- Packing on a turbine shaft drips by design. This part turns with the shaft and flings off water that creeps along it, before it reaches an oil-filled bearing.
- Stations are in mm along the shaft, toward the bearing.
- Shaft: a seat of 107.09 mm from 370 to 416. Before it the shaft is 105 mm; after it a 110 mm journal forms a shoulder.
- Bearing housing: its nearest edge is at 420.
- A fixed leak pipe passes under the shaft up to station 368, its top 85 mm below the axis.
- Speed: 1,000 rpm, and 1,900 rpm in a runaway. No load but its own spin.
- Always wet on the packing's side, in a damp house.
- 30 sets a year, one in each.

Water on a smooth shaft keeps creeping, so it needs an edge to leave from. I put a disc of 210 mm on the shaft, just before the bearing. Its rim runs at π × 0.21 m × 1,000 / 60 = 11 m/s and throws the water outward.

The disc's wet side is a shallow cone that thins to 3 mm at the rim. A 5 mm radius joins it to the hub, so water finds no corner to sit in. The back is flat, because the bearing's housing is only 4 mm away.

The hub is 140 mm across and fills the 46 mm seat. Its 107 mm bore is 0.09 mm smaller than the shaft, so it is warmed, slid on against the journal's shoulder, and grips as it cools. That needs no screw or key, and leaves no gap under it for water.

It is turned from S235 tube and painted. It carries almost no load, so stainless steel would only save the paint.

CAD program (OpenSCAD, mm):

```openscad
// Water thrower. z runs along the shaft toward the bearing; z = 0 is the disc's flat back, at station 416.

$fn = 360;

THROWER_L = 46;
THROWER_R = 105;
THROWER_SEAT_D = 107;

ARC_STEPS = 16;

function unit(v) = v / norm(v);

// Points of the arc of radius r that rounds corner p between its neighbours a and b.
function rounded(a, p, b, r) =
    let (
        u = unit(a - p),
        v = unit(b - p),
        half = acos(u * v) / 2,
        centre = p + unit(u + v) * r / sin(half),
        start = p + u * r / tan(half) - centre,
        from = atan2(start.y, start.x),
        turn = sign(u.y * v.x - u.x * v.y) * (180 - 2 * half)
    )
    [for (i = [0 : ARC_STEPS])
        let (t = from + turn * i / ARC_STEPS)
        centre + r * [cos(t), sin(t)]];

function xy(corner) = [corner[0], corner[1]];

// An outline through corners [x, y] or [x, y, radius].
module outline(corners) {
    n = len(corners);
    polygon([
        for (i = [0 : n - 1])
            let (c = corners[i])
            each len(c) < 3
                ? [c]
                : rounded(xy(corners[(i + n - 1) % n]), xy(c), xy(corners[(i + 1) % n]), c[2])
    ]);
}

module turned(profile) {
    rotate_extrude() outline(profile);
}

module thrower() {
    turned([
        [THROWER_SEAT_D / 2, 0],
        [THROWER_R, 0],
        [THROWER_R, -3],
        [70, -10, 5],
        [70, -THROWER_L, 2],
        [THROWER_SEAT_D / 2, -THROWER_L]
    ]);
}

thrower();
```
